Datum: on the underside, below the hanger's centre; x across, y along, z up; mm.
- Job: core of a vacuum gripper. It leads air at 0.5–0.6 MPa through two valves to two ejectors and a blow-off, and their vacuum to a hollow plate below.
- Plate: M5 screws at x ±30, y -63, -4, 30; 4 mm dowels at x -29, y -52 and 7; opening 36 × 60 about y -10.
- Hanger on top, z 42: M5 at (±30, ±10); 4 mm dowels at (30, 0), (-24, 0). Load 216 N.
- Caps, 80 × 42 outside, meet it at y -73 and 40.
- Valve end: 14 mm pistons at x ±14, z 17, needing 20.5 depth; cover with M4 at x ±23, z 17 ±9.5, and 4 mm dowels at x 7, z 29 and x -9, z 5. The cover takes pilot air at x 0, z 17, and its vacuum switch senses the plate's vacuum at x 0, z 7.
- Other end: 18 mm ejectors at x ±12, z 23, fed beyond y -34, drawing at y -22, 0, 24. Their collars, 20 mm across and 1.5 thick, lie flush in this end under a retainer with M4 at x ±27, z 19.
- Top: G1/8 inlet at (-12, -58.5); M5 vacuum gauge port at (-18.5, -48).
- 1,200 a year.

Every passage can be a straight hole in one block, so no hoses are needed. I mill it from 6061 bar: a casting would still need all the bores machined. The outside is powder coated, and the bores stay bare.

- The ejector bores leave 6 mm between them. A 48 × 81 × 11 mm pocket below collects the vacuum, with 3 mm left under each bore and an 8 mm port to each stage.
- One 5 mm gallery from the side feeds both cylinders; a second joins both ejectors. Taper plugs close their mouths.
- Each cylinder's flat floor is the valve seat, round a 4.5 mm outlet. The suction outlet runs straight into an ejector bore. The blow-off ends in a 1.5 mm jet into the pocket.
- The gasket groove, 4.8 × 1.2 mm, runs outside the plate's screws, so their holes need no seals.
- Spigots 1.5 mm long locate the caps.
- A chamfer at 30° to the axis leads the O-rings into each cylinder and ejector bore. In the ejector bores they then pass the 8 mm ports, where sharp edges would cut them, so I round these edges to a 0.2 mm radius all round, after reaming.

CAD program (CadQuery, mm):

```python
"""Body."""

from math import radians, tan
import cadquery as cq

PITCH = {2: 0.4, 2.5: 0.45, 3: 0.5, 4: 0.7, 5: 0.8, 6: 1, 9.73: 0.907}
G18 = 9.73  # G1/8 pipe thread, ISO 228
DRILL_POINT = 140
DOWEL_D, DOWEL_FIT = 4, 0.02  # ISO 2338 m6
LEAD_IN = 0.5
GASKET_GAP = 1.2
PLATE_DOWELS = [(-29, -52), (-29, 7)]
HOUSING_W, HOUSING_L, HOUSING_H, HOUSING_R = 80, 220, 42, 5
VALVE_CAP_L = 37
SILENCER_CAP_L = 70
BODY_Y0, BODY_Y1 = VALVE_CAP_L - HOUSING_L / 2, HOUSING_L / 2 - SILENCER_CAP_L
SPIGOT_L, SPIGOT_IN = 1.5, 2.5
VALVE_FACE, EJECTOR_FACE = BODY_Y0 - SPIGOT_L, BODY_Y1 + SPIGOT_L
INLET_AT = (-12, -58.5)
GAUGE_AT = (-18.5, -48)
BLANK_AT = (12, -48)
VALVE_X, VALVE_Z, BORE_X, EJECTOR_Z = 14, 17, 12, 23
CYLINDER_D, CYLINDER_ROUGH, CYLINDER_REAMED, CYLINDER_DEEP, SEAT_D = 14, 13.6, 19.5, 20.5, 4.5
EJECTOR_D, EJECTOR_REAMED, EJECTOR_DEEP, COLLAR_D, COLLAR_T = 18, 76.5, 82.5, 20, 1.5
COLLAR_ROOM, COLLAR_SEAT = COLLAR_D + 1, COLLAR_T + 0.1
GALLERY_D, DRIVE_Y, CHANNEL_D, BLOW_JET = 5, -37.5, 3, 1.5
GAUGE_DEEP, GAUGE_CHANNEL, GAUGE_CHANNEL_X = 16, 2.5, -20  # the channel passes beside the suction valve's outlet
STAGE_PORT = 8
STAGE_Y = (-22, 0, 24)
PORT_BREAK = 0.2  # radius of the ports' edges in the ejector bores, for the O-rings to pass
POCKET_W, POCKET_Y0, POCKET_Y1, POCKET_H, POCKET_R = 48, -51, 30, 11, 6
FRAME_W = 77
FRAME_Y0 = -72
FRAME_Y1 = 39
FRAME_R = 7
FRAME_GROOVE = 4.8
BODY_SCREWS = [(s * 30, y) for s in (-1, 1) for y in (-63, -4, 30)]
TAPER_D = 8
BLOCK_SCREWS = [(sx * 23, sy * 9.5) for sx in (-1, 1) for sy in (-1, 1)]
BLOCK_DOWELS = [(7, 12), (-9, -12)]
SWITCH_Y = -10
RETAINER_SCREW_X = 27
RETAINER_DROP = 4
ADAPTER_SCREWS = [(sx * 30, sy * 10) for sx in (-1, 1) for sy in (-1, 1)]
DOWELS = [(30, 0), (-24, 0)]


def on_top(z, points):
    """Places on a face that looks up."""
    return [cq.Location((x, y, z), (0, 0, 0)) for x, y in points]


def from_below(z, points):
    """Places on a face that looks down."""
    return [cq.Location((x, y, z), (180, 0, 0)) for x, y in points]


def on_end(y, way, points):
    """Places (x, z) on a face that looks along y."""
    return [cq.Location((x, y, z), (-90 * way, 0, 0)) for x, z in points]


def machine(part, places, *tools):
    """Cuts the tools, which reach down from their origin, at each place."""
    for place in places:
        for tool in tools:
            part = part.cut(tool.val().moved(place))
    return part


def bore(d, depth):
    return cq.Workplane("XY").circle(d / 2).extrude(-depth)


def drilled(d, depth):
    point = d / 2 / tan(radians(DRILL_POINT / 2))
    return (
        cq.Workplane("XZ")
        .polyline([(0, 0), (d / 2, 0), (d / 2, -depth), (0, -depth - point)])
        .close()
        .revolve(360, (0, 0), (0, 1))
    )


def tap_drill(d):
    return round(d - PITCH[d], 2 if d < 3 else 1)


def tap_hole_depth(d, depth):
    return depth + 2 * PITCH[d]


def tapped(d, depth):
    return bore(d, depth).union(drilled(tap_drill(d), tap_hole_depth(d, depth)))


def dowel_hole(fit, depth):
    return drilled(DOWEL_D - 0.2, depth + 1).union(bore(DOWEL_D + fit, depth))


def lead_in(d, at=0):
    """A chamfer of 30 degrees to the axis, for a seal to pass."""
    end = at + LEAD_IN / tan(radians(30))
    return (
        cq.Workplane("XZ")
        .polyline([(0, -at), (d / 2 + LEAD_IN, -at), (d / 2, -end), (0, -end)])
        .close()
        .revolve(360, (0, 0), (0, 1))
    )


def rounded_block(width, y0, y1, height, radius):
    return (
        cq.Workplane("XY", origin=(0, y0, 0))
        .box(width, y1 - y0, height, centered=(True, False, False))
        .edges("|Z")
        .fillet(radius)
    )


def frame_block(inset=0):
    return rounded_block(FRAME_W - 2 * inset, FRAME_Y0 + inset, FRAME_Y1 - inset, GASKET_GAP, FRAME_R - inset)


def housing_block(inset, y0, y1):
    return (
        cq.Workplane("XY", origin=(0, y0, 0))
        .box(HOUSING_W - 2 * inset, y1 - y0, HOUSING_H - inset, centered=(True, False, False))
        .edges("|Y and >Z")
        .fillet(HOUSING_R - inset * 0.8)
    )


VALVES = [(-VALVE_X, VALVE_Z), (VALVE_X, VALVE_Z)]  # suction, blow-off
EJECTORS = [(-BORE_X, EJECTOR_Z), (BORE_X, EJECTOR_Z)]
RETAINER_SCREWS = [(s * RETAINER_SCREW_X, EJECTOR_Z - RETAINER_DROP) for s in (-1, 1)]
GALLERIES = [(INLET_AT[1], VALVE_Z, HOUSING_W / 2 + VALVE_X), (DRIVE_Y, EJECTOR_Z, HOUSING_W / 2 + BORE_X / 2)]  # y, z, depth from the side
OUTLET_DEEP = (EJECTOR_FACE - EJECTOR_DEEP + 2 - VALVE_FACE, BLANK_AT[1] + 2.5 - VALVE_FACE)  # into the ejector's bore; to the blow-off jet
JET_AT, GAUGE_CHANNEL_AT, GAUGE_CHANNEL_H = (VALVE_X, BLANK_AT[1]), (GAUGE_CHANNEL_X, GAUGE_AT[1]), HOUSING_H - GAUGE_DEEP + 2
SENSE_Z, SENSE_DEEP = VALVE_Z + SWITCH_Y, POCKET_Y0 + 1 - VALVE_FACE
BODY_THREAD, BLOCK_THREAD, PORT_THREAD, INLET_THREAD, TAPER_THREAD, DOWEL_HOLE, BLOCK_DOWEL_HOLE = 10, 13, 6, 8, 11, 7, 6

# along z from the exhaust end, with its stage ports toward +y
stage_ports = (
    cq.Workplane("XZ")
    .pushPoints([(0, y - EJECTOR_FACE) for y in STAGE_Y])
    .circle(STAGE_PORT / 2)
    .extrude(-EJECTOR_Z)
)
ejector_bore = (
    bore(EJECTOR_D, EJECTOR_REAMED)
    .union(stage_ports)
    .edges()
    .filter(lambda e: abs(e.Center().y - EJECTOR_D / 2) < 1)
    .fillet(PORT_BREAK)
)

body = housing_block(0, BODY_Y0, BODY_Y1).union(housing_block(SPIGOT_IN, VALVE_FACE, EJECTOR_FACE))

# Underside: gasket groove, the vacuum chamber, and the plate's screws and dowels
body = body.cut(frame_block().cut(frame_block(FRAME_GROOVE)))
body = body.cut(rounded_block(POCKET_W, POCKET_Y0, POCKET_Y1, POCKET_H, POCKET_R))
body = machine(body, from_below(0, [GAUGE_CHANNEL_AT]), drilled(GAUGE_CHANNEL, GAUGE_CHANNEL_H))
body = machine(body, from_below(0, [JET_AT]), bore(BLOW_JET, VALVE_Z))
body = machine(body, from_below(0, BODY_SCREWS), tapped(5, BODY_THREAD))
body = machine(body, from_below(0, PLATE_DOWELS), dowel_hole(-DOWEL_FIT, DOWEL_HOLE))

# Top: air inlet, gauge port, the plugged port of the blow-off line, and the adapter's holes
body = machine(body, on_top(HOUSING_H, [INLET_AT]), tapped(G18, INLET_THREAD), bore(GALLERY_D, HOUSING_H - VALVE_Z))
body = machine(body, on_top(HOUSING_H, [GAUGE_AT]), tapped(5, PORT_THREAD), drilled(tap_drill(5), GAUGE_DEEP))
body = machine(body, on_top(HOUSING_H, [BLANK_AT]), tapped(5, PORT_THREAD), drilled(tap_drill(5), HOUSING_H - VALVE_Z))
body = machine(body, on_top(HOUSING_H, ADAPTER_SCREWS), tapped(5, BODY_THREAD))
body = machine(body, on_top(HOUSING_H, DOWELS), dowel_hole(DOWEL_FIT, DOWEL_HOLE))

# Side: the supply gallery joins both valves, the drive gallery both ejectors
for y, z, depth in GALLERIES:
    body = machine(
        body,
        [cq.Location((HOUSING_W / 2, y, z), (0, 90, 0))],
        bore(GALLERY_D, depth),
        drilled(TAPER_D - 1, TAPER_THREAD + 2),
        bore(TAPER_D, TAPER_THREAD),
    )

# Valve end: cylinders, whose flat floors are the seats, the pilots' feed and the vacuum switch's channel
for valve, outlet in zip(VALVES, OUTLET_DEEP):
    body = machine(
        body,
        on_end(VALVE_FACE, -1, [valve]),
        bore(CYLINDER_D, CYLINDER_REAMED),
        bore(CYLINDER_ROUGH, CYLINDER_DEEP),
        drilled(SEAT_D, outlet),
        lead_in(CYLINDER_D),
    )
body = machine(body, on_end(VALVE_FACE, -1, [(0, VALVE_Z)]), bore(CHANNEL_D, INLET_AT[1] - VALVE_FACE))
body = machine(body, on_end(VALVE_FACE, -1, [(0, SENSE_Z)]), bore(CHANNEL_D, SENSE_DEEP))
body = machine(body, on_end(VALVE_FACE, -1, [(x, VALVE_Z + y) for x, y in BLOCK_SCREWS]), tapped(4, BLOCK_THREAD))
body = machine(
    body,
    on_end(VALVE_FACE, -1, [(x, VALVE_Z + y) for x, y in BLOCK_DOWELS]),
    dowel_hole(-DOWEL_FIT, BLOCK_DOWEL_HOLE),
)

# Exhaust end: the ejectors' bores, with a port from the vacuum chamber to each stage
body = machine(
    body,
    on_end(EJECTOR_FACE, 1, EJECTORS),
    bore(COLLAR_ROOM, COLLAR_SEAT),
    ejector_bore,
    bore(EJECTOR_D - 0.5, EJECTOR_DEEP),
    lead_in(EJECTOR_D, COLLAR_SEAT),
)
body = machine(body, on_end(EJECTOR_FACE, 1, RETAINER_SCREWS), tapped(4, BODY_THREAD))

result = body
```
